Turning at up to 1000 rpm, this upright shaft swings a shaker's table round a 2.5 mm circle, with up to 340 N on its crank that turns with it. On its axis, with heights in mm above the bench, it carries a pulley of 8 mm bore hanging from z 39 (M4 set screws at z 35.5), a bearing 10 x 6 on z 48 with a 1 mm wave washer and a circlip below it, a bearing 12 x 8 on z 72 (inner ring 17.1 outside) that locates the shaft, and a balance weight 8 thick of 14 mm bore on z 83 (M4 set screw at z 87), fitted from above. The table's bearing, 8 x 7 with an inner ring 12.5 outside, sits on z 97, is clamped by an M5 screw and washer, and lies on the side away from the weight. We build 3,000 shakers a year.

The crank is part of the shaft, because a joint at a 1.25 mm throw would have no room. I turn it from C45 bar on two centres.

The weight must pass over the crank. The 10.5 mm step under the pin reaches 1.25 + 5.25 = 6.5 mm from the axis, inside the 7 mm radius of the weight's seat.

A 16 mm collar rests on the upper bearing's inner ring only, and a circlip in an 11.5 mm groove holds it from below. The load turns with the shaft, so the journals are 0.01 mm under size and slide in their rings. The wave washer loads the lower inner ring.

Bending is greatest in the upper journal: 340 N x 24.5 mm / 170 mm³ = 49 MPa, low for C45.

The pin ends 0.3 mm below its bearing's top, so the washer clamps the ring. Two milled flats locate weight and pulley, and 0.3 mm chamfers lead the rings on.

The part in FreeCAD (millimetres):

```python
"""Drive shaft."""

import FreeCAD as App
import Part
from FreeCAD import Vector

THROW = 1.25
PULLEY_Z = 39
HUB_Z = 80
UPPER, LOWER, CRANK = (12, 28, 8, 17.1), (10, 22, 6, 13.8), (8, 22, 7, 12.5)  # bearings 6001, 6900 and 608: bore, outside, width, inner ring
UPPER_CLIP = (11.5, 1, 2.1)
LOWER_CLIP = (9.6, 1, 1.8)
CLIP_PLAY = 0.1
UPPER_Z = HUB_Z - UPPER[2]
LOWER_Z = 48
CRANK_Z = 97
WAVE_H = 1
BORE_CLIP_Z, LOWER_CLIP_Z = LOWER_Z + LOWER[2], LOWER_Z - WAVE_H - LOWER_CLIP[1]
SHAFT_GROOVES = [(LOWER_CLIP[0], LOWER_CLIP_Z), (UPPER_CLIP[0], UPPER_Z - UPPER_CLIP[1] - CLIP_PLAY)]  # diameter, lower side
GROOVE_W, FLOAT_Z = LOWER_CLIP[1] + CLIP_PLAY, BORE_CLIP_Z + 0.5  # the upper bearing locates the shaft; the lower floats on it, under a shoulder
COLLAR_D, SEAT_D, STEP_D, TAIL_D, PLAY, LEAD_IN = 16, 14, 10.5, 8, 0.02, 0.3
SLIDE = 0.01
WEIGHT_Z = 83
WEIGHT_T = 8
STEP_Z, PIN_TOP, TAIL_Z = WEIGHT_Z + WEIGHT_T + 1, CRANK_Z + CRANK[2] - 0.3, 24
TAIL = (TAIL_D - PLAY, TAIL_Z, PULLEY_Z)  # diameter, from, to; the pulley stops at its shoulder
JOURNALS = [(LOWER[0] - SLIDE, PULLEY_Z, FLOAT_Z), (UPPER[0] - SLIDE, FLOAT_Z, HUB_Z), (COLLAR_D, HUB_Z, WEIGHT_Z), (SEAT_D - PLAY, WEIGHT_Z, STEP_Z)]
SEAT_FLAT, TAIL_FLAT, FLAT_L = (6.2, WEIGHT_Z + WEIGHT_T / 2), (3.5, PULLEY_Z - 3.5), 6  # for the set screws: off the axis, height
PIN_THREAD = (5, 0.8, 11)


def tapped(d, pitch, depth):
    """A blind thread from z = 0 upward, and the drilled hole beyond it."""
    return Part.makeCylinder(d / 2, depth).fuse(Part.makeCylinder((d - pitch) / 2, depth + 3 * pitch))


steps = [TAIL] + JOURNALS
cylinders = [Part.makeCylinder(d / 2, high - low, Vector(0, 0, low)) for d, low, high in steps]
cylinders.append(Part.makeCylinder(STEP_D / 2, CRANK_Z - STEP_Z, Vector(0, THROW, STEP_Z)))
cylinders.append(Part.makeCylinder((CRANK[0] - PLAY) / 2, PIN_TOP - CRANK_Z, Vector(0, THROW, CRANK_Z)))
shaft = cylinders[0].multiFuse(cylinders[1:]).removeSplitter()

thread = tapped(*PIN_THREAD)
thread.rotate(Vector(0, 0, 0), Vector(1, 0, 0), 180)
thread.translate(Vector(0, THROW, PIN_TOP))
shaft = shaft.cut(thread)

ends = [(d, low) for d, low, high in steps[:-2]] + [(SEAT_D - PLAY, STEP_Z), (CRANK[0] - PLAY, PIN_TOP)]
circles = [e for e in shaft.Edges if isinstance(e.Curve, Part.Circle)]
shaft = shaft.makeChamfer(LEAD_IN, [e for e in circles if any(abs(2 * e.Curve.Radius - d) + abs(e.Curve.Center.z - z) < 0.01 for d, z in ends)])

for d, z in SHAFT_GROOVES:
    ring = Part.makeCylinder(COLLAR_D / 2, GROOVE_W, Vector(0, 0, z))
    shaft = shaft.cut(ring.cut(Part.makeCylinder(d / 2, GROOVE_W, Vector(0, 0, z))))
for y, z in [SEAT_FLAT, TAIL_FLAT]:
    shaft = shaft.cut(Part.makeBox(SEAT_D, 2, FLAT_L, Vector(-SEAT_D / 2, y, z - FLAT_L / 2)))

result = shaft
Part.show(result)
```
